A roller cage between two guide rails slowly creeps out of place. This part sits on the end of the outer rail and pushes it back.

Distances are from the roller row's centre line, at row height:
- Outer rail's end face: from 0.75 to 10.75 mm on the outer side, 16 mm high, cut by a vee that reaches 4.4 mm. An M3 thread is at 7.5 mm; its button head is 5.7 mm across.
- A wall touches the rail's outer side.
- Centre rail: its side is 0.77 mm away on the inner side and slides past.
- Cage end: an upright plate 1.2 mm thick and 11 mm high on the centre line, with a cross rib 4.8 mm wide and 1.2 mm high.

The cage pushes outward, away from the rail's end, with up to 340 N. Grease, -20 to 60 °C. 6,000 a year.

The stop has to reach the cage without touching the centre rail. Its tip therefore ends on the row's centre line, 7.5 mm from the screw, which keeps 0.77 mm clear and covers the outer half of the cage's end over 7 of its 11 mm of height, about a third of its area.

It is a flat plate, 10.5 x 7 x 5 mm, laser cut from 304 stainless. The screw hole is too near the edge for the laser and is drilled in a jig. The other end stops 3 mm beyond the screw, 0.25 mm inside the rail's side, so that it doesn't hold the rail off its wall. The hole's 0.2 mm of play and a turn of just over 1° would use that up, so the stop is pushed toward the roller row and held square by eye while the screw is tightened. That leaves 0.45 mm to the wall and 0.57 mm to the centre rail, and even 5° out of square it touches neither.

The cage's push pries the plate about that end. It acts about 9.8 mm from it and the screw 3 mm, so the screw sees 340 x 9.8 / 3 = 1.1 kN. The weak section is across the hole, where 3.6 mm of width is left. In a plate 2.5 mm thick it alone would see 340 x 6.8 / 3.75 = 620 MPa, about three times the 210 MPa at which 304 yields. The clamped screw head would take a share, but no sum shows that it would take enough.

So the plate is 5 mm thick. The section across the hole then sees 340 x 6.8 / 15 = 150 MPa without the head's help. A skidding test must still show whether it bends.

The guide's designer is asked for an M3x8 screw in place of the M3x6: it reaches 3 mm into the rail, where an M3x6 would reach only 1 mm. There is room for plate and head past the rail's ends.

The part in OpenSCAD (millimetres):

```openscad
// Cage stop. Origin: the screw hole; the tip points along +x.

$fn = 96;

clear_3 = 3.4;
cage_stop_l = 10.5;  // pushes a cage that has crept back against the preload
cage_stop_h = 7;
cage_stop_t = 5;
cage_stop_r = 1;
cage_stop_reach = 7.5;
eps = 0.01;

module rounded_rectangle(l, h, r) {
    offset(r = r)
        offset(delta = -r)
            square([l, h]);
}

difference() {
    linear_extrude(height = cage_stop_t)
        translate([cage_stop_reach - cage_stop_l, -cage_stop_h / 2])
            rounded_rectangle(cage_stop_l, cage_stop_h, cage_stop_r);
    translate([0, 0, -eps])
        cylinder(h = cage_stop_t + 2 * eps, d = clear_3);
}
```
